Lid and load floor of a tracked robot's hull. Datum: the hull's centre, x forward, y left.

Requirements:
- Close a rim of 416 x 264 mm on a sponge gasket. Metal lands at 18 M3 threads set its squeeze: x ±38, ±114, ±190 at y ±128.5, and y 0, ±100 at x ±204.5.
- Cover the joint to the tail housing behind the hull. Aerial feet of 26 mm stand there at (-232, ±95).
- Hold two accessory rails by M3 screws at x -167, -114.5, -54.5 and -2, y ±58.
- Let the arm's rear M5 screws pass at (15, ±73) into a beam below. Hold its front ones at (186, ±73), up to 270 N each.
- Hold one M5 accessory screw at (-174, -114).
- Take M12 x 1 panel fittings at (-190, 0), (-190, ±28) and (-60, 100).
- Carry 150 N. IP65. 40 a year.

This is a flat sheet with holes, so I cut it by laser from 5052, which stands weather well. The M12 x 1 threads are tapped afterwards, in holes cut to 11 mm; the model draws them at 12 mm.

At 2.5 mm, a strip 175 mm long under 150 N at the middle of a 250 mm span sees 51 MPa, about a quarter of yield. The thickness also gives the M12 x 1 fittings two and a half threads. It would take M3 countersinks too, 1.7 mm deep, and the top would stay flush. But they would be 6.7 mm wide and centred 3.5 mm from the edge, which would leave a lip of 0.14 mm at 15 of the 18, too thin to deburr. So these holes are plain 3.4 mm ones for M3 button heads, which are 5.7 mm wide and stay 0.65 mm inside the edge. They stand 1.65 mm proud, where nothing lies on them.

The rails' and the arm's front screws can't find enough thread in the sheet. Their holes are sized for clinch nuts: 4.2 mm for M3 and 6.4 mm for M5. With closed nuts no water follows the screw. The arm's rear holes are plain, so that pull goes to the beam. The beam's threads are blind and the deck lies on it on gasket compound, which keeps the water out there.

A tongue reaches back to x = -226 over the tail joint and narrows to pass between the aerials. Alone it would cover the joint only within y ±88, and 44 mm at each side would lie bare. So the rear edge beside it runs back to x = -213, 5 mm past the joint, which leaves 6 mm to the aerials' feet. A line engraved 0.3 mm deep marks a field beside the right rail.

The model, in FreeCAD:

```python
"""Deck."""

import math
import FreeCAD as App
import Part
from FreeCAD import Vector

CLEAR = {2: 2.4, 2.5: 2.9, 3: 3.4, 4: 4.5, 5: 5.5, 6: 6.6}
SEAM = (0.4, 0.3)  # width and depth of a line that the laser engraves
HULL_X, HULL_Y = 208, 132
HULL_WALL = 7
DECK_T = 2.5
DECK_TONGUE, DECK_FIELD, DECK_KNOB = (-226, 78), (-158, -40, -118, -80), (-174, -114)  # a seam marks the field; the knob holds an accessory
DECK_REAR = -213  # beside the tongue: over the tail joint, and clear of the aerials' feet
RIM_X, RIM_Y = HULL_X - HULL_WALL / 2, HULL_Y - HULL_WALL / 2
DECK_SCREWS = [(x, s * RIM_Y) for x in (-190, -114, -38, 38, 114, 190) for s in (1, -1)] + [(s * RIM_X, y) for y in (-100, 0, 100) for s in (1, -1)]
ARM_SOCKET, MAIN_SWITCH, STOP_BUTTON, TURRET_SOCKET = (-190, -28), (-190, 0), (-190, 28), (-60, 100)
LONG_SCREWS = (-82.5, -30, 30, 82.5)
DECK_RAIL = (-84.5, 58)
ARM_KNOBS = [(x, y) for x in (15, 186) for y in (-73, 73)]


def mirrored(points):
    """Half an outline, and its image across the first axis."""
    return points + [(p[0], -p[1], *p[2:]) for p in reversed(points) if p[1]]


def outline(points):
    """A polygon; a third number in a corner is its radius."""
    corners = []
    for k, (x, y, *size) in enumerate(points):
        corner = Vector(x, y, 0)
        if not size:
            corners.append([corner])
            continue
        radius = size[0]
        before = (Vector(*points[k - 1][:2], 0) - corner).normalize()
        after = (Vector(*points[(k + 1) % len(points)][:2], 0) - corner).normalize()
        half = before.getAngle(after) / 2
        reach = radius / math.tan(half)
        middle = (before + after).normalize() * (radius / math.sin(half) - radius)
        corners.append([corner + before * reach, corner + middle, corner + after * reach])
    edges = []
    for k, corner in enumerate(corners):
        if len(corner) == 3:
            edges.append(Part.Arc(*corner).toShape())
        edges.append(Part.LineSegment(corner[-1], corners[(k + 1) % len(corners)][0]).toShape())
    return Part.Face(Part.Wire(edges))


def rect(x0, x1, y0, y1, radius):
    return outline([(x0, y0, radius), (x1, y0, radius), (x1, y1, radius), (x0, y1, radius)])


def pad(face, start, end):
    """Extrudes a face between two levels."""
    return face.translated(Vector(0, 0, start)).extrude(Vector(0, 0, end - start))


def holes(points, d):
    """Cutters for holes through the deck."""
    return [Part.makeCylinder(d / 2, DECK_T + 2, Vector(x, y, -1)) for x, y in points]


REAR_KNOBS = ARM_KNOBS[:2]
FRONT_KNOBS = ARM_KNOBS[2:]
RAIL_NUTS = [(DECK_RAIL[0] + x, s * DECK_RAIL[1]) for x in LONG_SCREWS for s in (1, -1)]


def deck_outline():
    end, half = DECK_TONGUE
    return outline(mirrored([(HULL_X, HULL_Y, 2), (DECK_REAR, HULL_Y, 2), (DECK_REAR, half + 5), (end, half - 8)]))


def field_seam():
    x0, x1, y0, y1 = DECK_FIELD
    w = SEAM[0] / 2
    outer = rect(x0 - w, x1 + w, y0 - w, y1 + w, 3 + w)
    inner = rect(x0 + w, x1 - w, y0 + w, y1 - w, 3 - w)
    return pad(outer, DECK_T - SEAM[1], DECK_T + 1).cut(pad(inner, DECK_T - SEAM[1] - 1, DECK_T + 2))


deck = pad(deck_outline(), 0, DECK_T)
cutters = holes(DECK_SCREWS, CLEAR[3])  # for button heads; the edge is too near for countersinks
cutters += holes(RAIL_NUTS, 4.2)  # M3 clinch nuts
cutters += holes([ARM_SOCKET, MAIN_SWITCH, STOP_BUTTON, TURRET_SOCKET], 12)  # tapped M12 x 1: drawn at the thread's full diameter, but must be cut to the 11 mm core
cutters += holes(FRONT_KNOBS + [DECK_KNOB], 6.4)  # M5 clinch nuts
cutters.append(field_seam())
cutters += holes(REAR_KNOBS, CLEAR[5])

result = deck.cut(cutters)
Part.show(result)
```
